The gate shuts a 50 × 336 mm slit between two vacuum chambers of a wafer tool. All sizes are from the middle of its sealing face.

- Seal: FFKM ring, 5.33 mm cord, on a 346 × 60 mm path with R12 corners, standing 1.83 mm proud and squeezed 1.1 mm.
- Stem, 50 mm round, behind: its flat is 48.8 mm wide and 30.5 mm back, under a 0.5 mm shim; its ledge is 36 mm below.
- Two vented M8 screws come through the stem, 16 mm above and below, and reach 12 mm past the shim.

The worst thrust is 5.2 kN, spread along the seal. The open gate has a space 370 mm long, from 4 mm in front to 54 mm behind, 41 mm below to 38 mm above. It meets 1e-7 mbar, oxygen plasma and 120 °C. We need 500 a year.

An even squeeze over 346 mm calls for stiffness. The 5.2 kN is 15 N/mm, and 148 mm of seal path overhangs the stem on each side. At 24 mm thick throughout, the ends would bend 15 × 148⁴ / (8 × 69,000 × 82,900) = 0.16 mm, a seventh of the squeeze. So the middle 220 mm is 42 mm thick, five times as stiff. The ends, where little bending is left, stay at 24 mm.

A channel 50 mm wide and 12 mm deep in the back takes the stem and puts the seat 30 mm behind the sealing face. The M8 holes end 10 mm short of that face, so no leak path joins the chambers.

The seal lies in a dovetail 3.5 mm deep. Its mouth, just under 5 mm, keeps the 5.33 mm cord in when the gate leaves the seat. A 9.5 mm hole on the lower run lets the cutter in and vents the groove.

The gate is milled from 6061-T6 plate, which has no casting pores, polished along the seal line and anodised.

The part in build123d (millimetres):

```python
"""Gate, lying on its back: the origin is the middle of the sealing face, which looks along +Z; +Y is up in use."""

from build123d import *

PITCH = {3: 0.5, 4: 0.7, 5: 0.8, 6: 1, 8: 1.25, 10: 1.5, 12: 1.25}
TAP_DEPTH = {3: 7, 5: 10, 6: 16, 8: 16, 10: 19, 12: 21}
GATE = (358, 72, 15)
GATE_T = 42
GATE_END_T = 24
GATE_MIDDLE = 220
GATE_RECESS = 12
SEAL_PATH = (346, 60, 12)
GATE_GROOVE = (9.3, 3.5)
DOVETAIL_ANGLE, DOVETAIL_LIP, ENTRY_PLAY = 55, 0.3, 0.2
GATE_SCREWS = [(0, -16), (0, 16)]
GATE_SEAT = GATE_T - GATE_RECESS
STEM_D = 50
DOWN = (Align.CENTER, Align.CENTER, Align.MAX)


def on(plane, level, points, side=1):
    """Places on a face parallel to plane, with z out of the metal: along the plane's normal, or against it."""
    return [plane.offset(level).location * Pos(u, v) * Rot(90 - 90 * side, 0, 0) for u, v in points]


def sink(places, d, depth):
    with Locations(*places):
        Cylinder(d / 2, depth, align=DOWN, mode=Mode.SUBTRACT)


def tap(places, size, depth=0):
    depth = depth or TAP_DEPTH[size]
    sink(places, size, depth)
    sink(places, size - PITCH[size], depth + 3 * PITCH[size])


def along(path, section):
    """A section swept round a rounded rectangle."""
    with BuildPart(mode=Mode.PRIVATE) as part:
        with BuildSketch(mode=Mode.PRIVATE) as track:
            RectangleRounded(*path)
        with BuildSketch(Plane.YZ):
            add(Pos(path[1] / 2, 0) * section)
        sweep(path=track.wire())
    return part.part


def seal_groove(path, width, depth):
    """A dovetail with rounded lips under z = 0; its entry hole lets the cutter in and vents it."""
    with BuildSketch(mode=Mode.PRIVATE) as section:
        Trapezoid(width, depth, DOVETAIL_ANGLE, align=(Align.CENTER, Align.MAX))
        Rectangle(width, 1, align=(Align.CENTER, Align.MIN))
        fillet(section.vertices().sort_by_distance((0, 0))[:2], DOVETAIL_LIP)
    with BuildPart(mode=Mode.PRIVATE) as groove:
        add(along(path, section.sketch))
        with Locations((0, -path[1] / 2)):
            Cylinder((width + ENTRY_PLAY) / 2, 2 * depth)
    return groove.part


with BuildPart() as gate:
    with BuildSketch():
        RectangleRounded(*GATE)
    extrude(amount=-GATE_END_T)
    Box(GATE_MIDDLE, GATE[1], GATE_T, align=DOWN)
    with Locations((0, 0, -GATE_SEAT)):
        Box(STEM_D, GATE[1], GATE_RECESS, align=DOWN, mode=Mode.SUBTRACT)
    add(seal_groove(SEAL_PATH, *GATE_GROOVE), mode=Mode.SUBTRACT)
    tap(on(Plane.XY, -GATE_SEAT, GATE_SCREWS, -1), 8)

result = gate.part
```
